A three-phase motor's stator has 36 slots, each filled with 44 copper wires of 0.95 mm. This part keeps the wires off the iron.

- Slot, measured from the motor's axis: 3.6 mm wide at 40.8 mm, widening to 5.9 mm at 53.7 mm, with a round bottom at 57.0 mm. Two lips in front leave a mouth of 2.2 mm.
- The core is 125 mm long. The coils run straight for 5 mm beyond each end, then bend.
- The wires enter through the mouth. A film wedge then closes it from behind the lips; its legs reach back to 45.3 mm and must lie inside this part.
- At least 65 of the slot's 77 mm² must remain for wires and wedge.
- Voltage to the iron: 230 V, from a 400 V supply in star.
- Surroundings: mineral oil, -25 to 130 °C.
- Quantity: 108,000 a year.

The liner must insulate the whole slot and take little room from the copper. I use polyester film, which is usable to about 130 °C. A strip is cut on a steel-rule die and formed hot round a blade into a channel of the slot's shape.

Voltage doesn't set the thickness: 230 × 1.41 / 0.25 = 1,300 V/mm is a small load for this film. Room sets the upper limit. At 0.25 mm the film takes about 35 × 0.25 = 9 mm² and leaves 68. A 0.4 mm film would take 14 and leave only 63.

The channel is open toward the mouth, so the wires can enter. Its legs end behind the slot's lips, which are 0.7 mm wide on each side and stop it sliding inward. There the wedge's legs overlap it by more than 3 mm, so no wire sees bare iron.

It is 131 mm long and stands out 3 mm at each end. That keeps the wires off the core's edges, and ends 2 mm before the coils bend.

CAD program (build123d, mm):

```python
"""Slot liner. Insulates a slot, and stands out of both its ends.

The finished part's origin lies 54 mm from the motor's axis, at one end of the liner; +X points away from the axis, and Z runs along the slot."""

import math
from build123d import *

STATOR_BORE = 80
STACK_L = 125
SLOTS = 36
TOOTH_W = 3.5
SLOT_LIP = 0.8
SLOT_CENTRE = 54
LINER_T = 0.25
LINER_CUFF = 3
LINER_L, LINER_START = STACK_L + 2 * LINER_CUFF, STATOR_BORE / 2 + SLOT_LIP


def tan(degrees):
    return math.tan(math.radians(degrees))


def polar(radius, degrees):
    return radius * math.cos(math.radians(degrees)), radius * math.sin(math.radians(degrees))


def round_backed(corner, shoulder, back, z):
    """A sketch that is symmetric about X: a straight front between two corners, straight sides, and an arc through x = back."""
    with BuildSketch(Plane.XY.offset(z)) as shape:
        with BuildLine():
            sides = Polyline(shoulder, corner, (corner[0], -corner[1]), (shoulder[0], -shoulder[1]))
            ThreePointArc(sides @ 1, (back, 0), shoulder)
        make_face()
    return shape.sketch


def slot_radius(centre, inset):
    """Of the circle at that distance off the axis that lies so far inside both flanks of a slot."""
    return centre * math.sin(math.pi / SLOTS) - TOOTH_W / 2 - inset


def slot_outline(inset, start, z=0):
    """A stator slot on +X between parallel teeth, so much smaller all round, from that distance off the axis."""
    half, radius = 180 / SLOTS, slot_radius(SLOT_CENTRE, inset)
    back, y = polar(radius, 90 + half)
    x = SLOT_CENTRE + back
    return round_backed((start, y - (x - start) * tan(half)), (x, y), SLOT_CENTRE + radius, z)


with BuildPart() as liner:
    with BuildSketch(), Locations((-SLOT_CENTRE, 0)):
        add(slot_outline(0, LINER_START))
        add(slot_outline(LINER_T, LINER_START), mode=Mode.SUBTRACT)
    extrude(amount=LINER_L)

result = liner.part
```
